- Guides the standing side of a vertical cable chain beside a mast post.
- The run is 1,450 mm high, made up of equal pieces set end to end. The press brake takes 1,250 mm.
- Datum: the run's lower end, and the guide's rear plane.
- Chain: 73 mm wide and 35 mm deep, its centre 20 mm in front of the rear plane. Its end bracket reaches 48.1 mm sideways from the centre, away from the post, and takes M6 screws at 1,380 and 1,410 mm height.
- Post side: brackets at 85, 640, 810 and 1,365 mm, their faces 50 mm from the chain's centre, each with plain 6.6 mm holes for M6 screws and nuts 20 and 54 mm forward.
- An inductive switch sits outside, away from the post, 58 mm forward at 1,300 mm. Its two M4 screws are 16 mm apart, front to back, and its gap must be adjustable.
- Dry hall; ten pieces a year.

A U-shaped channel backs the chain and gives it a wall on each side to bolt to. Two identical lengths of 725 mm make up the run and fit the brake.

The sheet is 1.9 mm galvanised DX51D, perforated by laser and then bent twice. It needs no paint. The outside width of 100 mm leaves 96.2 mm inside, so the chain's end bracket just reaches the wall. The flanges are 76 mm deep, enough for the bracket screws and the switch.

Fixing holes are 6.6 mm for M6. The switch gets one slot of 27 × 4.5 mm for both its screws, which leaves 6.5 mm to set its gap. Rows of 26 × 7 mm slots perforate the back and flanges, and are left out near the fixings. Each length carries every hole, so the two are interchangeable.

CAD program (CadQuery, mm):

```python
"""Chain tray, one of two equal lengths.

It lies along y, with its own lower end at y = 0; z points forward from the rear plane, and x from the chain's centre to the post.
"""

import cadquery as cq

SIDES = (-1, 1)  # away from the post, facing the post
SHEET = 1.9
CLEAR = {4: 4.5, 5: 5.5, 6: 6.6, 8: 9, 10: 11, 12: 13.5, 16: 17.5, 20: 22}
TRAY_W = 100
TRAY_H = 76
TRAY_L = 725
TRAY_R = 2.5
TRAY_ROWS, TRAY_SLOT, TRAY_PITCH = (20, 54), (26, 7), 50
TRAY_FIXINGS = (85, 640)
CHAIN_FIXED = (655, 685)
ZONE_SWITCH, ZONE_SLOT = (58, 575), (27, 4.5)  # out from the tray's back and up the upper tray; the slot sets its gap
TRAY_HOLES = {-1: [(TRAY_ROWS[0], z, CLEAR[6]) for z in CHAIN_FIXED],
              1: [(x, z, CLEAR[6]) for x in TRAY_ROWS for z in TRAY_FIXINGS]}


def tray_slots(side):
    """Two staggered rows of slots in a flange, which keep clear of its round holes."""
    slots = [(x, z) for row, x in enumerate(TRAY_ROWS) for z in range(TRAY_PITCH * (1 + row) // 2, TRAY_L - TRAY_SLOT[0] + 2, TRAY_PITCH)]
    taken = [hole[:2] for hole in TRAY_HOLES[side]] + [ZONE_SWITCH] * (side < 0)
    return [(x, z) for x, z in slots if all(abs(x - u) > 16 or abs(z - v) > 22 for u, v in taken)]


TRAY_BACK_SLOTS = [(x, z) for x in (-TRAY_W / 4, TRAY_W / 4) for z in range(TRAY_PITCH, TRAY_L - TRAY_PITCH // 2, TRAY_PITCH)]

inside = (
    cq.Workplane("XY", origin=(0, 0, SHEET))
    .box(TRAY_W - 2 * SHEET, TRAY_L, TRAY_H, centered=(True, False, False))
    .edges("|Y and <Z").fillet(TRAY_R)
)
back_slots = cq.Workplane("XY").pushPoints(TRAY_BACK_SLOTS).slot2D(*TRAY_SLOT, 90).extrude(SHEET)

tray = (
    cq.Workplane("XY")
    .box(TRAY_W, TRAY_L, TRAY_H, centered=(True, False, False))
    .edges("|Y and <Z").fillet(TRAY_R + SHEET)
    .cut(inside)
    .cut(back_slots)
)
for side in SIDES:
    openings = (
        cq.Workplane("YZ", origin=(side * TRAY_W / 2, 0, 0))
        .pushPoints([(z, x) for x, z in tray_slots(side)])
        .slot2D(*TRAY_SLOT)
    )
    for x, z, d in TRAY_HOLES[side]:
        openings = openings.moveTo(z, x).circle(d / 2)
    if side < 0:
        openings = openings.moveTo(*ZONE_SWITCH[::-1]).slot2D(*ZONE_SLOT, 90)
    tray = tray.cut(openings.extrude(-side * SHEET))

result = tray
```
